At each end of a furnace's lower shell, a gas spring and a slotted stay work on the lid. Design the anchor for both; one shape should serve left and right. Sizes are from the tube's axis, back and up.

- The spring's ball stud, M6, sits at 145 back, 163 down. The ball's centre stands 11 mm off the mounting face. A square weld nut, 5 mm high, takes its thread behind the anchor. The spring presses down with up to 500 N when warm.
- The stay's M5 shoulder screw sits at 111 back, 24 down. A push on the open lid makes the stay pull 850 N, up and backward.
- The shell is 1.5 mm steel: floor at 218.5 down, rear wall at 213.5 back. The wall has a V-shaped bulge outward from 120 to 170 down.
- A bolted pad, 175 to 205 back, stands 10 mm off the floor with its bolt.
- 17 mm are free between the mounting face and the end wall, but only 6 mm at the left end from 43 to 48 down, where a rib crosses that wall.
- 120 a year.

The shell's 1.5 mm sheet can't take 850 N at a single point, so the loads go into a gusset that ties floor and rear wall together. Being flat, it serves both ends. I cut it from 5 mm S235 and weld it in along both edges. That leaves 1 mm to the rib at the left end.

It stands on the floor from 90 to 173 mm back. Beyond that it rises 22 mm to bridge the bolted pad, then follows the rear wall up to 14 mm below the axis, passing straight across the V.

The ball's offset bends it sideways: 500 N × 13.5 mm = 6.8 N m. On the 83 mm foot, 83 × 5² / 6 = 346 mm³ gives 20 MPa.

The stud passes through a 6.6 mm hole. The stay's hole is tapped M5, with 7.5 mm of plate above it and 8 mm in front, and bears 850 / (5 × 5) = 34 MPa. The free corner beside it is rounded to 4 mm.

CAD program (CadQuery, mm):

```python
"""Shell strut plate. Carries gas spring and stay: a gusset from the floor up the rear wall, which bridges the pad and the wall's V."""

import cadquery as cq

SHEET = 1.5  # painted steel
PAD = 5.0  # welded plates
CLEAR = {3: 3.4, 4: 4.5, 5: 5.5, 6: 6.6, 8: 9, 14: 14.5, 16: 17.5}  # clearance holes
CORNER = 4  # radius of the free corner
BODY_W = 430
SHELL_H = 220
BODY_IN_Y = BODY_W / 2 - SHEET
STRUT_FOOT = (145, -163)
STRUT_PLATE_EDGE = 10
GUSSET_FOOT, GUSSET_BRIDGE = (90, 173), 22
STAY_Y = 111
STAY_FOOT = (STAY_Y, -24)

(toe, heel), floor = GUSSET_FOOT, SHEET - SHELL_H
head = [(y, STAY_FOOT[1] + STRUT_PLATE_EDGE) for y in (BODY_IN_Y, STAY_Y - STRUT_PLATE_EDGE)]
plate = (
    cq.Workplane("YZ", origin=(-PAD / 2, 0, 0))
    .polyline([(toe, floor), (heel, floor), (heel, floor + GUSSET_BRIDGE), (BODY_IN_Y, floor + GUSSET_BRIDGE), *head])
    .close()
    .moveTo(*STRUT_FOOT)
    .circle(CLEAR[6] / 2)
    .moveTo(*STAY_FOOT)
    .circle(5 / 2)  # M5
    .extrude(PAD)
    .edges("|X")
    .edges(cq.selectors.NearestToPointSelector((0, *head[-1])))
    .fillet(CORNER)
)

result = plate
```
